Torque from a small servo enters a tilting beam through this short shaft, which is also the beam's pivot at that end. Datum: the beam's end face, outward positive.

- Coupling disc: bronze, 3 mm thick, from 10.75 to 13.75 mm. Its through window is 4 mm wide and 12 mm long, parallel to the cross pin below. The disc must slide along the window, with no more than 1° of free turn each way, and find its place by hand.
- Bearing 8 x 22 x 7: from 2 to 9 mm, its inner ring held both ways. It is already in an arm when the shaft enters.
- Beam: plastic halves squeeze a 7 mm shaft in a seat 13 mm deep; a 3 x 20 mm pin crosses it 7 mm inside the face.
- Loads: 0.31 N m stalled, 10 N across the bearing, 20 N along the shaft.
- Greased coupling, indoors. Two a year.

The disc drives the shaft by a tang milled on the shaft's own end, so no joint between them can work loose. The tang is 3.95 mm wide and 3 mm long, and crosses the full 7.98 mm journal. Its 0.05 mm of play over about 6.9 mm allows 0.4° each way. A 0.3 mm chamfer leads it into the window. At 0.31 N m its root sees about 310 / (0.246 x 8 x 3.95²) = 10 MPa in torsion, so free-cutting steel is ample and easy to turn and mill.

There is little length to spend. An 11 mm collar, 2 mm long, backs the bearing. Directly beyond the bearing comes a circlip groove, 7.6 mm across and 0.9 mm wide, then 0.6 mm of land, then the tang.

In the beam, a 7 mm shank reaches 11 mm in. A reamed 2.98 mm hole grips the cross pin, which carries the torque if the plastic's squeeze relaxes. The finished shaft is blackened against rust.

The model, in FreeCAD:

```python
"""Far stub."""

import FreeCAD as App
import Part
from FreeCAD import Vector

RING_SLIDE = 0.02
BAND_R = 120
BAND_T = 7
BAND_OUT = BAND_R + BAND_T
TILT_BORE = 8
TILT_W = 7
FAR_SEAT_DEEP = 14
STUB_IN = 11
SHANK_D = 7
STUB_COLLAR_D = 11
CROSS_PIN_D = 3
CROSS_PIN_IN = 7
PIN_PRESS = 0.02
CLIP_GROOVE_D = 7.6
CLIP_GROOVE_W = 0.9
CLIP_LAND = 0.6
DISC_T = 3
DISC_BREAK = 0.3
DISC_PLAY = 0.05
WINDOW_W = 4
TANG_W, TANG_L = WINDOW_W - DISC_PLAY, DISC_T
BEAM_HALF = 111


def turned(profile):
    """A solid of revolution about z from (radius, z) corners."""
    points = [Vector(r, 0, z) for r, z in profile]
    face = Part.Face(Part.makePolygon(points + points[:1]))
    return face.revolve(Vector(0, 0, 0), Vector(0, 0, 1), 360)


FAR_COLLAR = BAND_OUT - FAR_SEAT_DEEP - BEAM_HALF
FAR_STUB = (FAR_COLLAR, FAR_COLLAR + TILT_W + CLIP_GROOVE_W + CLIP_LAND + TANG_L)


def stub_profile(collar, end):
    """A stub shaft's outside, (radius, z) from its inner end."""
    shank, rim, journal = SHANK_D / 2, STUB_COLLAR_D / 2, (TILT_BORE - RING_SLIDE) / 2
    return [(shank - 0.5, -STUB_IN), (shank, 0.5 - STUB_IN), (shank, 0), (rim, 0), (rim, collar), (journal, collar), (journal, end - 0.3), (journal - 0.3, end)]


def stub_body(collar, end):
    body = turned([(0, -STUB_IN), *stub_profile(collar, end), (0, end)])
    cross_pin = Part.makeCylinder((CROSS_PIN_D - PIN_PRESS) / 2, 2 * SHANK_D, Vector(0, -SHANK_D, -CROSS_PIN_IN), Vector(0, 1, 0))
    groove_at = Vector(0, 0, collar + TILT_W)
    groove = Part.makeCylinder(TILT_BORE, CLIP_GROOVE_W, groove_at)
    groove = groove.cut(Part.makeCylinder(CLIP_GROOVE_D / 2, CLIP_GROOVE_W, groove_at))
    return body.cut(cross_pin).cut(groove)


def blade_section(wide, long, lead_in):
    """The tang, seen along its flanks."""
    half = wide / 2
    corners = [(-half, 0), (half, 0), (half, long - lead_in), (half - lead_in, long), (lead_in - half, long), (-half, long - lead_in)]
    points = [Vector(x, 0, z) for x, z in corners]
    return Part.Face(Part.makePolygon(points + points[:1]))


# tang
tang_z = FAR_STUB[1] - TANG_L
tang = blade_section(TANG_W, TANG_L, DISC_BREAK).translated(Vector(0, -TILT_BORE, tang_z))
tang = tang.extrude(Vector(0, 2 * TILT_BORE, 0))
waste = Part.makeBox(2 * TILT_BORE, 2 * TILT_BORE, TANG_L, Vector(-TILT_BORE, -TILT_BORE, tang_z)).cut(tang)

result = stub_body(*FAR_STUB).cut(waste)
Part.show(result)
```
